- Job: tie heel, keel and toes together inside a moulded rubber prosthetic foot, and take the sole's tension at push-off.
- Datum: floor and ankle axis.
- Above it: foam heel and forefoot layers, glued on, undersides 7 mm above the floor.
- Around it: the foot's rubber. Near the sole this reaches about 181 mm ahead of the axis and 52 mm behind, about 96 mm wide at the ball and 64 mm at the heel. Rubber must cover the ply on all sides.
- A bolt well 26 mm across rises through the sole on the axis.
- Load: 900 N on the ball, 120 mm ahead. The stiff keel ends 98 mm ahead, with its underside 23 mm above the floor.
- Wet ground, a million steps a year.
- 50 a year.

The forefoot bends upward beyond the keel, so the sole is pulled lengthwise. The moment there is 900 × 0.022 = 20 N m. Over about 17 mm between ply and keel, that is roughly 1.2 kN of tension. Foam can't carry it and rubber alone would stretch, so I use rubberised tyre cord with its cords running fore and aft.

The ply is one flat piece, 2 mm thick, from heel to toe roots. Its outline follows the sole 4 mm further in, which makes it about 225 mm long and leaves rubber round the whole edge to keep water out of the cords. A 32 mm hole leaves 3 mm of rubber round the bolt well.

It is cut from sheet. At this volume a flat outline needs no tool of its own.

CAD program (FreeCAD, mm):

```python
"""Cord ply. It ties heel, keel and toes together, and takes the sole's tension at push-off.
Its underside lies on z = 0, which is 5 mm above the floor; the ankle axis is x = y = 0, and the toes point to -x."""

import math
import FreeCAD as App
import Part
from FreeCAD import Vector

FOOT_H = 116
FOOT_ROWS = [
    (0, -167, 45, -31, 22, -29, 54, 0.5),
    (3, -175, 52, -37, 27, -35, 61, 0.5),
    (10, -180, 56, -40, 31, -39, 65, 0.5),
    (19, -149, 55, -39, 31, -35, 64, 0.5),
    (27, -127, 52, -36, 31, -30, 60, 0.5),
    (37, -107, 47, -34, 30, -25, 53, 0.45),
    (50, -84, 42, -31, 29, -23, 42, 0.3),
    (63, -60, 39, -29, 28, -24, 32, 0.1),
    (75, -44, 38, -28, 27, -26, 28, 0),
    (89, -38, 38, -27, 27, -27, 27, 0),
    (FOOT_H, -37, 37, -26, 26, -26, 26, 0),
]
HEEL_TO_TOE_ROOTS = 200
SOLE_T = 5
PLY_T = 2
SKIN = 4
BOLT_WELL_D = 26


def even(rows, count):
    """Rows at even steps along curves that pass through the given ones and never overshoot them."""
    steps = [math.hypot(b[0] - a[0], max(abs(v - u) for u, v in zip(a[1:], b[1:]))) for a, b in zip(rows, rows[1:])]
    rates = [[(v - u) / h for u, v in zip(a, b)] for a, b, h in zip(rows, rows[1:], steps)]
    slopes = [rates[0], *([2 * p * q / (p + q) if p * q > 0 else 0 for p, q in zip(a, b)] for a, b in zip(rates, rates[1:])), rates[-1]]
    out = []
    for i in range(count):
        s, k = i * sum(steps) / (count - 1), 0
        while k < len(steps) - 1 and s > steps[k]:
            s, k = s - steps[k], k + 1
        t, h = s / steps[k], steps[k]
        out.append([(1 + 2 * t) * (1 - t) ** 2 * a + t * (1 - t) ** 2 * h * p + t * t * (3 - 2 * t) * b + t * t * (t - 1) * h * q for a, b, p, q in zip(rows[k], rows[k + 1], slopes[k], slopes[k + 1])])
    return out


def footprint(row, inset=0, count=32):
    """The foot's level section at a row: round at heel and ball, and wider toward the ball."""
    z, front, rear, heel_out, heel_in, ball_out, ball_in, skew = row
    front, rear = front + inset, rear - inset
    length = rear - front
    cap = min(38 - inset, length / 2)
    fine = []
    for k in range(401):
        turn = k * math.pi / 200
        s = (1 - math.cos(turn)) / 2
        blend = min(max((s * max(length / HEEL_TO_TOE_ROOTS, 1) - 0.2) / 0.6, 0), 1)
        blend = blend * blend * (3 - 2 * blend)
        outer, inner = heel_out + (ball_out - heel_out) * blend + inset, heel_in + (ball_in - heel_in) * blend**1.5 - inset
        half = math.copysign(math.sqrt(1 - max(1 - min(s, 1 - s) * length / cap, 0) ** 2), math.sin(turn)) * (inner - outer) / 2
        fine.append(Vector(rear - s * length - skew * half * s * s, (outer + inner) / 2 + half, z))
    run = [0]
    for a, b in zip(fine, fine[1:]):
        run.append(run[-1] + (b - a).Length)
    points, i = [], 0
    for k in range(count):
        s = run[-1] * k / count
        while run[i + 1] <= s:
            i += 1
        points.append(fine[i] + (fine[i + 1] - fine[i]) * ((s - run[i]) / (run[i + 1] - run[i])))
    curve = Part.BSplineCurve()
    curve.interpolate(Points=points, PeriodicFlag=True, Parameters=[float(k) for k in range(count + 1)])
    return Part.Face(Part.Wire([curve.toShape()]))


def foot_row(z):
    """The row at any height."""
    return [0, *min(even(FOOT_ROWS, 600), key=lambda row: abs(row[0] - z))[1:]]


at = SOLE_T - SKIN / 2
thickness = PLY_T
skin = SKIN

layer = footprint(foot_row(at), skin).extrude(Vector(0, 0, thickness))
layer = layer.cut(Part.makeCylinder(BOLT_WELL_D / 2 + SKIN - 1, thickness))

result = layer
Part.show(result)
```
